- Job: centre a stepper motor on a planetary gear stage and stop the planets from sliding off their pins.
- All positions count forward from the gear housing's rear face.
- Housing: a round recess, 35.3 mm across at the mouth and 35.2 mm at its floor, 1.5 mm deep, concentric with the ring gear.
- Motor: 42.3 mm square, with a pilot 22 mm across and 2 mm high. Four M3 screws on a 31 mm square clamp it to the housing through this part.
- Planets: acetal, rear faces at 1.7 mm, sweeping radii from 4 to 17 mm. They may slide back by up to 0.5 mm.
- Sun and planets mesh with 0.12 mm of backlash, which an off-centre motor must not use up.
- Surroundings: gear grease and the motor's warmth.
- Quantity: 3,000 a year.

The motor's pilot is 22 mm and the housing's recess 35.2 mm, so a stepped ring has to join them. A register of 35.08 mm enters the recess, and a 22.12 mm hole takes the pilot. Together they let the motor sit at most about 0.14 mm off centre. That takes 0.14 × 2 × tan 20° = 0.10 mm of the 0.12 mm backlash, so the teeth stay free.

The square flange is 1 mm thick. Without it the pilot would reach 2 mm into the housing and hit the planets at 1.7 mm; with it, the pilot ends at 1 mm.

The register's face stands at 1.3 mm. It stops the planets after 0.4 mm and stays 0.2 mm clear of the recess's floor, so the screws clamp only the flange. A 0.3 mm chamfer leads it in.

The shape is flat and open along one direction, which suits a simple two-plate mould at this volume. Glass-filled PA6 withstands the grease and creeps less under the screws than an unfilled grade.

The model, in OpenSCAD:

```openscad
// Motor plate. Centres the motor in the ring gear and keeps the planets on their pins.
// z runs forward from the face on the motor; the housing's rear face is at z = PLATE_T.

$fn = 96;

M3_CLEAR = 3.4;
MOTOR_W = 42.3;
MOTOR_CORNER = 4.5;
MOTOR_PITCH = 31;
PILOT_D = 22;
PLATE_T = 1;
PLATE_PLAY = 0.06;
RECESS_D = 35.2;  // takes the plate's register
RECESS_H = 1.5;
MOTOR_HOLES = [for (x = [-1, 1], y = [-1, 1]) [x * MOTOR_PITCH / 2, y * MOTOR_PITCH / 2]];

REGISTER_R = RECESS_D / 2 - PLATE_PLAY;
REGISTER_TOP = PLATE_T + RECESS_H - 0.2;
REGISTER_CHAMFER = 0.3;
eps = 0.01;

module motor_outline(corner = MOTOR_CORNER) {
    hull() {
        square([MOTOR_W, MOTOR_W - 2 * corner], center = true);
        square([MOTOR_W - 2 * corner, MOTOR_W], center = true);
    }
}

module register() {
    rotate_extrude()
        polygon([
            [0, 0],
            [REGISTER_R, 0],
            [REGISTER_R, REGISTER_TOP - REGISTER_CHAMFER],
            [REGISTER_R - REGISTER_CHAMFER, REGISTER_TOP],
            [0, REGISTER_TOP]
        ]);
}

module plate() {
    difference() {
        union() {
            linear_extrude(PLATE_T)
                difference() {
                    motor_outline();
                    for (p = MOTOR_HOLES)
                        translate(p) circle(d = M3_CLEAR);
                }
            register();
        }
        translate([0, 0, -eps])
            cylinder(r = PILOT_D / 2 + PLATE_PLAY, h = REGISTER_TOP + 2 * eps);
    }
}

plate();
```
